A benchtop welding positioner stands on two square steel tubes, and a pad under each tube end lets it rest on four small areas of an uneven bench. The tube is 40 mm wide with 4.5 mm corner radii, and an M8 bench bolt passes through a 10 mm hole in its lower wall, on the centre line and 17 mm from the tube's end. The pad stays within the tube's outline, carries up to 400 N plus the bolt's clamping force, and becomes part of the tube for good; 2,400 are needed a year.

This is a flat piece with one hole, needed in thousands, so it is laser-cut from 4 mm S235 and tumbled to take off the burr. The same steel as the tube welds without trouble.

It is 34 mm wide, which leaves 3 mm of tube over each long edge. The weld can lie in that corner without standing out past the foot. The pad is 56 mm long, with its 10 mm hole 16 mm from one end. It therefore sits 1 mm inside the tube's end and reaches 40 mm inward from the bolt.

The clamping force passes straight down through the pad around the bolt, so it doesn't bend the tube's wall between supports. Over roughly 1,800 mm² the 400 N load is only 0.2 MPa. The corners have a 2 mm radius.

The part in CadQuery (millimetres):

```python
"""Foot pad. The bolt's axis is x = y = 0, the tube's end is at y = -17, and z runs up from the bench to the tube."""

import cadquery as cq

BENCH_HOLE, BENCH_INSET = 10, 17
PAD_L, PAD_W, PAD_T, PAD_SETBACK = 56, 34, 4, 1

PAD_CENTRE = (0, PAD_L / 2 + PAD_SETBACK - BENCH_INSET)

pad = (
    cq.Workplane("XY")
    .center(*PAD_CENTRE)
    .rect(PAD_W, PAD_L)
    .extrude(PAD_T)
    .edges("|Z")
    .fillet(2)
    .cut(cq.Workplane("XY").circle(BENCH_HOLE / 2).extrude(PAD_T))
)

result = pad
```
